We need 400,000 motor pinions a year for the wheel and brush gearboxes of a floor robot, which run at up to 6,000 rpm with a peak of about 3 mN m, greased and close to the user's ears. Measured from the motor's face, the 2 mm shaft has a flat 0.5 mm off its axis from 2.5 to 7 mm, and a fixed post stands at 8.3 mm. The pinion drives an acetal wheel of 36 teeth, module 0.5, 20° and profile shift −0.3, whose face lies from 3 to 6 mm at a centre distance of 12 mm, with a ratio of 3:1.

A 3:1 ratio to 36 teeth means 12 teeth. That few would be undercut at 20°, so the profile is shifted by +0.3, which matches the wheel's −0.3 and keeps the centre distance at 12 mm.

The tooth force is only 3 mN m / 3 mm = 1 N, so metal is not needed. Moulded PA6 runs quietly, and nylon on acetal wears better than acetal on itself.

The teeth are 3.5 mm long and cover the wheel's 3 mm face. A plain collar of 4 mm continues the bore to 4.5 mm, the full length of the shaft's flat. The bore is D-shaped and 0.01 mm tight on each side, so the flat carries the torque and the grip only holds position.

The far end is closed, 1 mm thick, and ends 0.3 mm from the post. If the grip relaxes with time, the pinion still cannot leave the shaft. A 0.3 mm chamfer leads the shaft in.

The part in CadQuery (millimetres):

```python
"""Pinion. The shaft's flat drives it; its closed nose lies between the shaft's end and a post of the cover.
z = 0 is its open end, 2.5 mm from the motor's face."""

import math
import cadquery as cq

FINE = 0.5
SHIFT = 0.3
BACKLASH = 0.12
PINION_T = 12
GEAR_STEP = 3.5
PINION_Z = 2.5
SHAFT_D, SHAFT_FLAT, SHAFT_END, PINION_GRIP = 2, 0.5, 7, 0.01  # the motors' D-cut shafts, and how tight a side the pinion is on them


def polar(r, angle):
    return r * math.cos(math.radians(angle)), r * math.sin(math.radians(angle))


def teeth(module, count, shift):
    """The outline of an involute gear of 20 degrees."""
    pitch, pressure = module * count / 2, math.radians(20)
    base, root, tip = pitch * math.cos(pressure), pitch - (1.25 - shift) * module, pitch + (1 + shift) * module
    thickness = module * (math.pi / 2 + 2 * shift * math.tan(pressure)) - BACKLASH / 2
    involute = lambda a: math.tan(a) - a
    half = lambda r: math.degrees(thickness / (2 * pitch) + involute(pressure) - involute(math.acos(min(base / r, 1))))
    foot, step = max(base, root), 360 / count
    middle = (2 * foot + tip) / 3
    sketch = cq.Workplane("XY").moveTo(*polar(root, -half(foot)))
    for k in range(count):
        a = k * step
        if k > 0:
            sketch = sketch.lineTo(*polar(root, a - half(foot)))
        if foot > root:
            sketch = sketch.lineTo(*polar(foot, a - half(foot)))
        sketch = (
            sketch.threePointArc(polar(middle, a - half(middle)), polar(tip, a - half(tip)))
            .lineTo(*polar(tip, a + half(tip)))
            .threePointArc(polar(middle, a + half(middle)), polar(foot, a + half(foot)))
        )
        if foot > root:
            sketch = sketch.lineTo(*polar(root, a + half(foot)))
    return sketch.close()


def d_cut(inset=0):
    r, x = SHAFT_D / 2 - inset, SHAFT_FLAT - inset
    y = math.sqrt(r**2 - x**2)
    return cq.Workplane("XY").moveTo(x, y).threePointArc((-r, 0), (x, -y)).close()


nose = cq.Workplane("XY").workplane(offset=GEAR_STEP).circle(2).extrude(SHAFT_END + 1 - PINION_Z - GEAR_STEP)

pinion = (
    teeth(FINE, PINION_T, SHIFT)
    .extrude(GEAR_STEP)
    .union(nose)
    .cut(d_cut(PINION_GRIP).extrude(SHAFT_END - PINION_Z))
    .faces("<Z")
    .edges(cq.selectors.BoxSelector((-SHAFT_D / 2, -SHAFT_D / 2, -0.1), (SHAFT_D / 2, SHAFT_D / 2, 0.1)))
    .chamfer(0.3)
)

result = pinion
```
